A servo's position sensor must follow its output shaft without lost motion, because any slack between them becomes a position error. The piece that joins them sits in a socket in the shaft's lower end, 3 mm across with two flats 2.4 apart and 1.5 deep, and receives from below the sensor's 1.4 mm shaft, whose flats are 0.8 apart and reach 1.3 mm in. It carries only the sensor's friction, is fitted by hand 20,000 times a year, and works from -20 to +60 °C.

Slack is the enemy here, not load, so both joints are tight fits and the material has to give a little. Acetal is springy and moulds accurately at this size.

Outside, the insert repeats the socket's round with two flats, 0.06 larger, so it presses in and can't turn. Its last 0.35 tapers at 25 degrees to find the socket by hand.

Inside, the slot is moulded 0.76 wide for flats of 0.8, a grip of 0.04. Pressing the insert into its socket closes the slot by about the same 0.06, so in place the grip is about 0.10. That is 6% of the 1.70 of acetal between socket and flats, under the 10% or so at which it yields, and it leaves no slack. Over the rounds the slot is moulded 0.05 clear, but the press takes that up as well, so the rounds just touch and help the flats to locate the shaft. A 0.2 chamfer at the mouth leads the shaft in from below. The length of 1.5 fills the socket and covers all of the flats that enter.

The model, in OpenSCAD:

```openscad
// Drive insert. Keyed in the output shaft by its flats; its slot grips the flats of the potentiometer's shaft, so the feedback has no play.

$fn = 96;
eps = 0.01;

FIT = 0.05;
INSERT_D = 3;
INSERT_FLATS = 2.4;
INSERT_L = 1.5;
INSERT_NOSE = 0.35;
INSERT_PRESS = 0.06;
INSERT_GRIP = 0.04;
NOSE_TAPER = 25;
SLOT_CHAMFER = 0.2;
POT_SHAFT_D = 1.4;
POT_SHAFT_FLATS = 0.8;

// A round with two flats. Each step is [z, growth of every side], from the bottom up.
module flatted(d, flats, steps) {
    last = len(steps) - 1;
    intersection() {
        rotate_extrude()
            polygon(concat(
                [[0, steps[0][0]]],
                [for (s = steps) [d / 2 + s[1], s[0]]],
                [[0, steps[last][0]]]
            ));
        rotate([90, 0, 90])
            linear_extrude(d + 1, center = true)
                polygon(concat(
                    [for (s = steps) [flats / 2 + s[1], s[0]]],
                    [for (i = [last : -1 : 0]) [-flats / 2 - steps[i][1], steps[i][0]]]
                ));
    }
}

difference() {
    // body with a tapered nose
    flatted(INSERT_D + INSERT_PRESS, INSERT_FLATS + INSERT_PRESS, [
        [0, 0],
        [INSERT_L - INSERT_NOSE, 0],
        [INSERT_L, -INSERT_NOSE * tan(NOSE_TAPER)]
    ]);
    // slot, chamfered at the bottom
    flatted(POT_SHAFT_D + FIT, POT_SHAFT_FLATS - INSERT_GRIP, [
        [-eps, SLOT_CHAMFER + eps],
        [SLOT_CHAMFER, 0],
        [INSERT_L + eps, 0]
    ]);
}
```
